The rear half of a handheld drone remote, 50,000 a year, holds its board and cell and is the pivot for four folding limbs. From the back face (z 0) and the middle between the sticks, in mm: the front shell meets it at z 14; aerial eyes with 5.15 bores turn at (-58, 37.4), z 14.2 to 18, and (58, 37.4), z 10 to 13.8, each over a 5 x 1.5 O-ring squeezed to 1.2; phone jaws turn at (±68, -21), z 11 to 17, each with an 8.4 bore spring below whose 13 long leg reacts 0.28 N m. 1.7 screws enter from the back at these four points, into bosses of the front shell that end 0.05 above each eye, each with a spigot 3.1 across and 0.8 long below it; the 146 x 43 board's underside is at z 12.3, screwed at (±44, -8) and (±48, 25); the 41.5 x 30 x 6 cell is centred at y 3.5; a USB-C socket, z 8.8 to 12.3, faces right at (74.1, 10.5) and takes 12.35 wide plugs.

The pivots and the case screws share four places, so each post does both jobs: a 5 mm journal for the eye, with the screw through its middle. A 4 mm head well inside a 5 mm journal would leave half a millimetre of wall. The wells therefore stop in the 7.5 mm bases below, which also centre the jaw springs.

I mould it in ABS with 1.5 mm walls, stiff enough for a case that is squeezed in the hands. The openings for the lower aerial and the jaws have edges leaning 3°, where the mould halves shut on each other; they also stop the limbs.

Each spring leg bears on a short rib 11 mm from the pivot, with 280 / 11 = 25 N. The wire's middle lies 0.7 mm above the floor, and the rib stands only 1.5 mm out from the side wall, which backs it. So it is squeezed, not bent: 25 / (1.5 x 1.3) = 13 MPa under the wire, against about 40 MPa for ABS.

Two low ribs locate the cell, and four bosses carry the board. At the socket the side wall steps inward in a flute over 13 mm wide, so that a thick plug body can go fully home.

The part in CadQuery (millimetres):

```python
"""Remote back."""

import math
import cadquery as cq

WALL = 1.2  # the ribs beside the cell
PIN_DRAFT = 0.6  # bosses, ribs and bores
SHUT_OFF = 3  # the edges of openings, where the halves of a mould shut on each other
SIDES = (1, -1)  # right, left
SHELL_CLEAR = 1.9
SHELL_BOSS = 3.5
SHELL_WELL = 3.8
SMALL_PILOT = 1.08
USB_W = 9.2
USB_H = 3.5
USB_PROUD, USB_PLUG_W = 1.1, 12.35  # its mouth stands this far beyond the board's edge, and 0.2 under the case's face; the widest USB-C overmould
REMOTE_WALL, REMOTE_SEAM, REMOTE_FACE = 1.5, 14, 27
REMOTE_PLAN = [(39, -25.5, 4), (44, -30, 4), (75, -30, 9), (77.5, 0, 90), (73.5, 32, 7), (65.2, 33.6, 2), (63, 43, 4.6), (53, 43, 4.6), (48, 37.6, 3), (0, 40, 400)]
AERIAL_AT, AERIAL_NECK, AERIAL_TRAVEL = (-58, 37.4), 35, 90
GRIP_AT = (68, -21)
GRIP_NECK = -100
GRIP_TRAVEL = 100
GRIP_WIRE = 1.3
GRIP_COIL_R = 4.9
GRIP_LEG = 13
EYE_R, TONGUE_T, GRIP_EYE_R, GRIP_TONGUE_T = 4, 3.8, 5, 6
POST_D = 5
FRICTION_GAP = 1.2
POST_SEAT, POST_SPIGOT_D, POST_SPIGOT_H = 7.8, 3.1, 0.9  # the screw's head sits this far under the post's top, below its root; the face stands in the posts
REMOTE_BOARD_L = 146
REMOTE_BOARD_Z = 12.3
PORT_X = REMOTE_BOARD_L / 2 + USB_PROUD + 0.2  # the wall steps in to the USB-C socket
REMOTE_HOLES = [(s * x, y) for x, y in ((44, -8), (48, 25)) for s in SIDES]
REMOTE_PORT_Y = 10.5


def polar(r, angle):
    return r * math.cos(math.radians(angle)), r * math.sin(math.radians(angle))


def tan(angle):
    return math.tan(math.radians(angle))


def outline(corners, z, inset):
    """A wire at height z through corners (x, y, radius), anticlockwise, drawn in by inset."""
    bends = []
    for before, (x, y, r), after in zip([corners[-1], *corners], corners, [*corners[1:], corners[0]]):
        come = cq.Vector(x - before[0], y - before[1], 0).normalized()
        go = cq.Vector(after[0] - x, after[1] - y, 0).normalized()
        turn = math.atan2(come.cross(go).z, come.dot(go))
        inward = cq.Vector(0, 0, 1).cross(come + go).normalized()
        corner = cq.Vector(x, y, z) + inward * (inset / math.cos(turn / 2))
        r = max(r - math.copysign(1, turn) * inset, 0.3)
        reach = r * abs(math.tan(turn / 2))
        bends.append((corner - come * reach, corner + inward * math.copysign(r / math.cos(turn / 2) - r, turn), corner + go * reach))
    edges = [e for a, b in zip(bends, [*bends[1:], bends[0]]) for e in (cq.Edge.makeThreePointArc(*a), cq.Edge.makeLine(a[2], b[0]))]
    return cq.Wire.assembleEdges(edges)


def peg(at, d, z0, z1, draft=PIN_DRAFT):
    """A round boss or bore at (x, y): d across at z0, narrowing toward z1."""
    height = abs(z1 - z0)
    base, way = cq.Vector(*at, z0), cq.Vector(0, 0, math.copysign(1, z1 - z0))
    if not draft:
        return cq.Solid.makeCylinder(d / 2, height, base, way)
    return cq.Solid.makeCone(d / 2, d / 2 - height * tan(draft), height, base, way)


def pegs(places, d, z0, z1, draft=PIN_DRAFT):
    return [peg(at, d, z0, z1, draft) for at in places]


def pilots(places, d, z0, z1):
    """Cored holes for thread-forming screws: d across at half their depth."""
    return pegs(places, d + abs(z1 - z0) * tan(PIN_DRAFT), z0, z1)


def pad(at, length, width, z0, z1, r=0, draft=PIN_DRAFT):
    """A rib, pad or pocket at (x, y): length by width at z0, narrowing toward z1."""
    plan = cq.Sketch().rect(length, width)
    if r:
        plan = plan.vertices().fillet(r)
    base = cq.Plane((*at, z0), (1, 0, 0), (0, 0, math.copysign(1, z1 - z0)))
    return cq.Workplane(base).placeSketch(plan).extrude(abs(z1 - z0), taper=draft)


def drafted(corners, z0, z1, draft, inset, at):
    """A plan drawn from z0 to z1. It has its size, less inset, at the height at, and narrows toward z1."""
    way = math.copysign(tan(draft), z1 - z0)
    return cq.Solid.makeLoft([outline(corners, z, inset / math.cos(math.radians(draft)) + (z - at) * way) for z in (z0, z1)], True)


def swing_gap(at, headings, width, reach, mouth, floor, touch):
    """The opening, from its mouth to its floor, in which a neck of that width swings between two headings; its edges are the stops."""
    low, high = sorted(headings)
    a, b = cq.Vector(*polar(width / 2 + 0.03, low - 90), 0), cq.Vector(*polar(width / 2 + 0.03, high + 90), 0)
    wedge = [a, a + cq.Vector(*polar(reach, low), 0), cq.Vector(*polar(1.25 * reach, (low + high) / 2), 0), b + cq.Vector(*polar(reach, high), 0), b]
    return drafted([(at[0] + p.x, at[1] + p.y, 0.5) for p in wedge], mouth, floor, SHUT_OFF, 0, touch)


def eye_levels():
    """Each post: place, headings of the neck, underside and top of the eye."""
    (ax, ay), (gx, gy), seam = AERIAL_AT, GRIP_AT, REMOTE_SEAM
    return [((ax, ay), (AERIAL_NECK, AERIAL_NECK + AERIAL_TRAVEL), seam + 0.2, seam + 0.2 + TONGUE_T),
            ((-ax, ay), (180 - AERIAL_NECK, 180 - AERIAL_NECK - AERIAL_TRAVEL), seam - 0.2 - TONGUE_T, seam - 0.2),
            ((gx, gy), (GRIP_NECK, GRIP_NECK + GRIP_TRAVEL), seam - GRIP_TONGUE_T / 2, seam + GRIP_TONGUE_T / 2),
            ((-gx, gy), (180 - GRIP_NECK, 180 - GRIP_NECK - GRIP_TRAVEL), seam - GRIP_TONGUE_T / 2, seam + GRIP_TONGUE_T / 2)]


def remote_skin(inset=0):
    plan = [*REMOTE_PLAN, *((-x, y, r) for x, y, r in reversed(REMOTE_PLAN) if x)]
    skin = drafted(plan, REMOTE_SEAM + bool(inset), inset, 2, inset, REMOTE_SEAM)
    return cq.Workplane(obj=skin).faces("<Z").edges().fillet(3.4 - inset)


def remote_gaps():
    return [swing_gap(at, headings, 2 * r, 13, REMOTE_SEAM + 1, under - 0.2, REMOTE_SEAM)
            for (at, headings, under, _), r in zip(eye_levels(), (EYE_R, EYE_R, GRIP_EYE_R, GRIP_EYE_R))
            if REMOTE_SEAM - (under - 0.2) > 0.5]


def remote_wells():
    return [peg(at, SHELL_WELL + 0.2, -0.5, top - POST_SEAT) for at, _, _, top in eye_levels()]


def remote_port():
    return pad((PORT_X, REMOTE_PORT_Y), 4, USB_W + 0.8, REMOTE_SEAM + 1, REMOTE_BOARD_Z - USB_H, draft=SHUT_OFF)


def port_flute():
    """Room for the plug's overmould, down the whole side of the back shell."""
    return pad((PORT_X + 3.9, REMOTE_PORT_Y), 8, USB_PLUG_W + 1.3, -1, REMOTE_SEAM + 1, 0.6, 0.5)


back = remote_skin().cut(remote_skin(REMOTE_WALL))
for gap in remote_gaps():
    back = back.cut(gap)

features = []
for (at, _, under, top), gap in zip(eye_levels(), (FRICTION_GAP, FRICTION_GAP, 0.1, 0.1)):
    features += [peg(at, POST_D + 2.5, 0, under - gap), peg(at, POST_D, under - gap, top + 0.05, 0.5)]
features.append(pad((PORT_X + 1.7, REMOTE_PORT_Y), 6, USB_PLUG_W + 3.8, 0, REMOTE_SEAM, draft=0.5))
for s in SIDES:  # the lower legs of the jaws' springs bear on these
    features.append(pad((s * (GRIP_AT[0] - GRIP_LEG + 2), GRIP_AT[1] - GRIP_COIL_R - GRIP_WIRE / 2 - 2), REMOTE_WALL, 4.04, 0, 5))
features += [pad((x, y + 4), 5.6, 4.4, 0, under - FRICTION_GAP - 0.3) for (x, y), _, under, _ in eye_levels()[:2]]  # webs to the wall
features += pegs(REMOTE_HOLES, SHELL_BOSS + 0.3, 0, REMOTE_BOARD_Z)
features += [pad((0, y), 44, WALL, 0, 5) for y in (-13, 20)]  # the cell lies between these

inside = cq.Workplane(obj=features[0])
for feature in features[1:]:
    inside = inside.union(feature)
room = remote_skin(REMOTE_WALL / 2).union(pad((0, 0), 160, 90, REMOTE_SEAM + 0.5, REMOTE_FACE, draft=0))
back = back.union(inside.intersect(room))

back = back.cut(port_flute()).cut(remote_port())
spigots = [peg(at, POST_SPIGOT_D + 0.05, top + 0.05, top + 0.05 - POST_SPIGOT_H, 5) for at, _, _, top in eye_levels()]
clearances = pegs([at for at, *_ in eye_levels()], SHELL_CLEAR, 0, REMOTE_FACE, 0)
for bore in spigots + remote_wells() + clearances + pilots(REMOTE_HOLES, SMALL_PILOT, REMOTE_BOARD_Z, REMOTE_BOARD_Z - 4.6):
    back = back.cut(bore)

result = back
```
